- Function: keep a battery pack from rattling in its bay in a robot vacuum, whatever way up the robot is held.
- The pack is 68 × 37 mm, 18.6 mm high, and weighs 95 g. Its top has a flat strip 18.6 mm wide along the middle; both sides round off at 9.2 mm radius.
- Between this strip and the bay's flat ceiling, about 69 × 38 mm, there is 1.4 mm. The pack rests on a screwed door below.
- Wanted force: 2 to 4 N, since more would bow the door.
- It must stay on the ceiling when the pack is changed.
- -10 to 45 °C, years under pressure.
- One for each robot, 50,000 a year.

The pack weighs 0.9 N, so about 3 N holds it with the robot upside down and leaves the door flat. A soft pad gives this force with little change as the gap varies. Moulded ribs would be stiff, and would either rattle or strain the door.

The pad is cut from self-adhesive polyurethane foam, 2 mm thick. The 1.4 mm gap squeezes it by 30%, where this grade presses with 3.5 kPa. Only the pack's flat strip bears fully: 42 × 18.6 mm × 3.5 kPa = 2.7 N, and the rounded shoulders add a little.

At 42 × 30 mm it lies well inside the ceiling, so it can be stuck on by eye. The 2 mm corner radius keeps the corners from peeling. How much the foam slackens over the years has to be tested.

The model, in CadQuery:

```python
"""Battery pad."""

import cadquery as cq

BATTERY_PAD, PAD_T = (42, 30, 2), 2  # length, width and corner radius; thickness

length, width, radius = BATTERY_PAD

foam = cq.Workplane("XY").rect(length, width).extrude(PAD_T).edges("|Z").fillet(radius)

result = foam
```
